Under a vacuum pump's inlet, a light disc valve moves up and down, and this piece guides it, carries its spring and stops its fall. Heights are from the pump's top face. The piece sits in a recess 50 mm across and 3 mm deep, over a port 40 mm across; a housing with a 46 mm bore is bolted down over its rim. The disc's 4.9 mm stem is 18 mm long. Shut, the disc's underside is at 17.8 mm, and a step on it reaches 0.8 mm lower; it must drop 6.5 mm. The spring, 16 mm outside with 0.35 mm wire, stands on the level of the top face. All the pumped gas passes through, and the inlet bore above has 452 mm². Expect air, solvent traces and oil, and 3,000 pieces a year.

Gas has to pass with less restriction here than in the bore above. Six 11.5 mm holes on a 14 mm radius give 623 mm² against 452, with 2.5 mm of metal between them.

The piece is turned from 303 stainless steel, which machines freely and resists traces of solvent. Its flange is 3 mm thick and a light press in the recess, so it stays put until the housing clamps it. It is turned to 50 p6 (50.026 to 50.042 mm), and the pump body's designer is asked to bore the recess to H7 (50.000 to 50.025 mm). That gives 0.001 to 0.042 mm of interference; 0.06 mm would be a drive fit. A 0.5 mm chamfer on the lower edge leads the flange in and clears the recess's corner, where a sharp edge could catch.

A boss rises to 10.5 mm. The disc's step lands on it after 17.8 − 0.8 − 10.5 = 6.5 mm. The 5 mm bore is 13.5 mm long and still holds 10.7 mm of the stem when the valve is shut.

A step 14.8 mm across and 0.8 mm high centres the spring, whose wire stands on the narrow land between step and holes.

The model, in build123d:

```python
"""Valve guide."""

import math

from build123d import *

X, Y, Z = Vector(1, 0, 0), Vector(0, 1, 0), Vector(0, 0, 1)
CUT = Mode.SUBTRACT


class Holes:
    """Like holes: their mouths, way in, size and depth. With a pitch they are tapped."""
    def __init__(self, at, along, d, depth, pitch=0, through=False, lead=0, point=0):
        self.at, self.along, self.d, self.depth = at, along, d, depth
        self.pitch, self.through = pitch, through
        self.lead = lead  # how far before its mouth a slanted hole begins
        self.point = point  # the drill's point, in a plain blind hole


def polar(r, angle):
    return r * math.cos(math.radians(angle)), r * math.sin(math.radians(angle))


def slope(angle):
    return math.tan(math.radians(angle))


STEM_D = 5
GUIDE_R, GUIDE_T, GUIDE_BOSS_R, GUIDE_TOP = 25, 3, 4, 10.5
GUIDE_RIM_R = GUIDE_R + 0.017  # 50 p6, a light press in the H7 recess
PILOT_R, PILOT = 7.4, 0.8  # steps on guide and disc centre the spring
GUIDE_HOLES = Holes([(*polar(14, a), 0) for a in range(0, 360, 60)], -Z, 11.5, GUIDE_T, 0, True)


def on(point, way):
    """The place whose z axis points along way."""
    return Plane(point, x_dir=Y if abs(Vector(way).X) > 0.01 else X, z_dir=way).location


def turned(profile):
    with BuildPart() as part:
        with BuildSketch(Plane.XZ):
            Polygon(*profile, align=None)
        revolve(axis=Axis.Z)
    return part.part


def drill(*groups):
    """The drill goes three pitches past a blind thread."""
    for h in groups:
        r, core, end = h.d / 2, (h.d - h.pitch) / 2, h.depth + 3 * h.pitch
        tip = [(core, h.depth), (core, end), (0, end + core * slope(20))] if h.pitch and not h.through else [(0, h.depth + h.point)]
        tool = turned([(0, -h.lead), (r, -h.lead), (r, h.depth), *tip])
        with Locations(*[on(p, h.along) for p in h.at]):
            add(tool, mode=CUT)


GUIDE_PROFILE = [(GUIDE_BOSS_R - 0.5, GUIDE_TOP), (GUIDE_BOSS_R, GUIDE_TOP - 0.5), (GUIDE_BOSS_R, PILOT), (PILOT_R, PILOT), (PILOT_R, 0),
                 (GUIDE_RIM_R, 0), (GUIDE_RIM_R, 0.5 - GUIDE_T), (GUIDE_RIM_R - 0.5, -GUIDE_T)]  # the chamfer leads it in

with BuildPart() as part:
    add(turned([(STEM_D / 2, GUIDE_TOP), *GUIDE_PROFILE, (STEM_D / 2, -GUIDE_T)]))
    drill(GUIDE_HOLES)

result = part.part
```
